We want a torsion spring between a joint's output gear and its shaft, so that the leg gives under a blow. Target stiffness is 12 N·m/rad. It sees 2.1 N·m for long periods, 3 N·m in every step and 7 N·m for seconds; a separate stop ends the wind-up at 35°.

The spring works inside a cup in the gear, 25.6 mm in diameter. Heights are from the cup's outer floor. The floor is flat from the wall in to radius 10.3, rises to 1.2 mm at radius 8.2 and to 1.9 mm at radius 4, then stays level to the 5.5 mm bore. A plate closes the cup at 6.4 mm. The shaft takes the torque from a steel washer, whose face you may shape to suit. It is 6 mm thick in the washer and tapers to 4 mm between heights of 3.9 and 2.9 mm. Polyglycol grease is near. Ninety a year.

At 7 N·m the spring must turn 0.58 rad in a very short space, which suits rubber sheared between gear and washer. A layer of even thickness would be strained most at the rim, so I let it thicken with radius: about 2 mm at radius 4 and 6 mm at 12.2.

With a shear modulus of 1.6 MPa, natural rubber of 70 Shore A, the stiffness is 1.6 × 2π × (12.2 / 6) × (12.2³ − 3³) / 3, or about 12 N·m/rad.

The strain is 12.2 / 6 = 2.03 times the wind-up: 36% at 2.1 N·m, 51% in a step and 119% at 7 N·m. The last is more than I would allow for a standing load, but the cup has no height for a thicker rim.

The rubber is compression moulded in place and bonded to both steel faces. It stops 0.6 mm short of the cup's wall, so its edge stays free.

The part in CadQuery (millimetres):

```python
"""Rubber spring. z runs along its axis from the gear to the washer; the cup's outer floor is at z = -11.1."""

import math
import cadquery as cq

GEAR_BEARING_Y = -10.9
SPRING_R = 12.2
SPRING_RIM = 6
SPRING_LAND_R = 4
SPRING_LAND_Y, SPRING_FLOOR_Y, SPRING_FLAT_W = -9.2, -11.1, 2.5  # its face on the gear falls from a land at the bore to a flat, one cutter wide, along the cup's wall
CUP_WALL = 0.8
DISH_Y = GEAR_BEARING_Y + 0.2
DISH_SLOPE = 30
CUP_BACK = SPRING_FLOOR_Y - CUP_WALL
DISH_W = (DISH_Y - CUP_BACK) / math.tan(math.radians(DISH_SLOPE))
WASHER_BORE = 6
CUP_R = 12.8


def half_section(points):
    """The half section (r, z) of a turned piece."""
    return cq.Workplane("XZ").polyline(points).close()


def spring_face(side):
    """A bonded face of the rubber, from the bore outward: -1 on the gear, 1 on the washer."""
    foot = (CUP_R - SPRING_FLAT_W, SPRING_FLOOR_Y)
    land, knee, rim = (SPRING_LAND_R, SPRING_LAND_Y), (foot[0] - DISH_W, DISH_Y + CUP_WALL), (SPRING_R, SPRING_FLOOR_Y)
    face = [land, knee, foot, rim] if side < 0 else [(r, y + SPRING_RIM * r / SPRING_R) for r, y in (land, knee, rim)]
    return [(WASHER_BORE / 2, face[0][1]), *face]


result = half_section(spring_face(-1) + spring_face(1)[::-1]).revolve(360, (0, 0), (0, 1))
```
